A welded stack of two clear polycarbonate discs, the housing of a syringe filter, needs a green band round its edge that marks the pore size, gives finger and thumb a grip for up to 120 N mm, and helps the weld to hold 1,400 N of parting force at a proof pressure of 21 bar. From the plane midway between its two shoulders, the stack's flange reaches from −1.35 to +1.35 mm at a radius of 16.0 mm where the discs meet, 0.5 mm below that plane, widening to 16.06 mm; above it the edge steps in, with a 0.3 mm blend in the corner, to radius 14.0 up to the flat shoulder at +2.05, and below it likewise to radius 15.0 down to the shoulder at −2.05. The finished filter has to pass into a 38 mm pocket and survive one autoclaving at 121 °C, and 2,000,000 bands are needed a year.

To share the parting force, the band has to reach over both faces of the flange, so its section is a C. A finished ring can't be snapped on: the lower lip would stretch from 15.0 to 16.0 mm radius, 7 %, which is past the yield of polycarbonate. I injection mould it round the stack instead, in green polycarbonate, which fuses to the discs and bears 121 °C.

The lips are 0.9 mm thick and stand 0.2 mm above the shoulders, where the tool shuts off. The wall outside the flange is about 0.9 mm, which brings the diameter to 34 mm and the height to 4.5 mm. At that diameter, 120 N mm takes only 3.5 N of friction each at finger and thumb, so the side stays smooth.

The outside tapers by 2° both ways from the parting line at +1.4 mm, which has a 0.08 mm step. The outer edges are rounded by 0.6 mm for the fingers.

The model, in build123d:

```python
"""Ring."""

from math import radians, tan
from build123d import *

DRAFT = tan(radians(2))
RING_R = 17
RING_H = 4.5
RING_OPEN_R = 14
RING_LOWER_OPEN_R = 15
RING_EDGE, RING_INNER_EDGE = 0.6, 0.15
RING_SEAM_Z, RING_SEAM_STEP = 1.4, 0.08  # parting line; the top stands back by this step
LIP_T = 0.9
LIP_PROUD = 0.2  # above the halves' shoulders
FLANGE_R, FLANGE_BLEND = 16, 0.3
FLANGE_Z = RING_H / 2 - LIP_T
SHOULDER_Z = RING_H / 2 - LIP_PROUD
STOP_Z = -0.5  # the two discs meet here, where the flange is narrowest


def ring_seat(side):
    """Outline (r, z) that a half shares with the ring, from the joint to the shoulder; side 1 is the inlet, -1 the outlet."""
    open_r = RING_OPEN_R if side == 1 else RING_LOWER_OPEN_R
    return [
        (FLANGE_R, STOP_Z),
        (FLANGE_R + DRAFT * (FLANGE_Z - side * STOP_Z), side * FLANGE_Z),
        (open_r + DRAFT * (SHOULDER_Z - FLANGE_Z), side * FLANGE_Z),
        (open_r, side * SHOULDER_Z),
    ]


def corners(sketch, *points):
    """The sketch's vertices that lie nearest to these points."""
    return [sketch.vertices().sort_by_distance((*point, 0))[0] for point in points]


z = RING_H / 2
upper, lower = ring_seat(1), ring_seat(-1)
top = (RING_R - RING_SEAM_STEP - DRAFT * (z - RING_SEAM_Z), z)
bottom = (RING_R - DRAFT * (z + RING_SEAM_Z), -z)
lip_edges = [(RING_OPEN_R + DRAFT * LIP_PROUD, z), (RING_LOWER_OPEN_R + DRAFT * LIP_PROUD, -z)]
with BuildPart() as ring:
    with BuildSketch(Plane.XZ) as section:
        Polygon(
            bottom, (RING_R, RING_SEAM_Z), (RING_R - RING_SEAM_STEP, RING_SEAM_Z), top,
            lip_edges[0], *reversed(upper), *lower[1:], lip_edges[1], align=None)
        fillet(corners(section, top, bottom), RING_EDGE)
        fillet(corners(section, *lip_edges), RING_INNER_EDGE)
        fillet(corners(section, upper[2], lower[2]), FLANGE_BLEND)
    revolve()

result = ring.part
```
